- Front pad of a leg brace. It holds the knee back while the brace is locked straight.
- Datum: the knee axis. Two webbing bands, 36 high, cross the pad's front with their middles 49 above and 52 below the axis. The pad is sewn to them.
- The kneecap lies between the bands. Allow for one 45 high and 55 wide that stands 12 forward, and keep pressure off it.
- Load: 100 Nm at the knee, held by a dish 182 above and the heel about 386 below, presses the pad back with some 800 N.
- The pad has to follow the knee when it bends to sit.
- Skin or thin clothing, sweat.
- One per brace, 150 a year.

Pressure has to go above and below the kneecap, never on it. So the pad is a flat flange with a dome in the gap between the bands. The dome rises 15, and its hollow is about 56 high and 71 wide at the mouth, which clears the kneecap given.

I block it from 4 mm felt over a heated form. Felt takes a double curve without seams, can be sewn through and still bends with the knee. Closed-cell foam can be moulded hot to the same dome and soaks up no sweat, but stitches tear out of it more easily, and this pad hangs on its seams.

The pad is 128 high and 80 wide, from 68 below the axis to 60 above, so most of each band lies on it. 800 N over the two covered strips, about 5,000 mm², is some 160 kPa. That is high for skin and has to be tried on wearers.

The part in build123d (millimetres):

```python
"""Knee pad. The origin is the middle of the pad, in the flange's front face, 4 below the knee axis."""

from build123d import *

PAD_Y = (-42, 38)
PAD_Z = (-68, 60)
PAD_T = 4
PAD_RISE = 15
PAD_R = (38, 54)
Y = Vector(0, 1, 0)


def block(x, y, z, mode=Mode.ADD):
    with Locations((sum(x) / 2, sum(y) / 2, sum(z) / 2)):
        Box(abs(x[1] - x[0]), abs(y[1] - y[0]), abs(z[1] - z[0]), mode=mode)


def pad_form(inset):
    """The kneecap's dome on its flange, inset from the front face. z points ahead, x up the leg."""
    rise, (along, wide) = PAD_RISE, PAD_R
    with BuildPart() as form:
        with BuildSketch(Plane.YZ):
            with Locations((0, rise - wide)):
                Circle(wide - inset)
            split(bisect_by=Plane.XZ.offset(-(rise - along + 1)), keep=Keep.BOTTOM)
        revolve(axis=Axis((0, 0, rise - along), Y), revolution_arc=360)
        split(bisect_by=Plane.XY.offset(-inset - 1))
        block((-100, 100), (-100, 100), (-inset - 12, -inset))
        fillet(form.faces().filter_by(Axis.Z).sort_by(Axis.Z)[-1].inner_wires()[0].edges(), 3 + inset)
    return form.part


PAD_SIZE = (PAD_Z[1] - PAD_Z[0], PAD_Y[1] - PAD_Y[0])

with BuildPart() as pad:
    add(pad_form(0))
    add(pad_form(PAD_T), mode=Mode.SUBTRACT)
    Box(*PAD_SIZE, 2 * PAD_RISE + 2, mode=Mode.INTERSECT)

result = pad.part
```
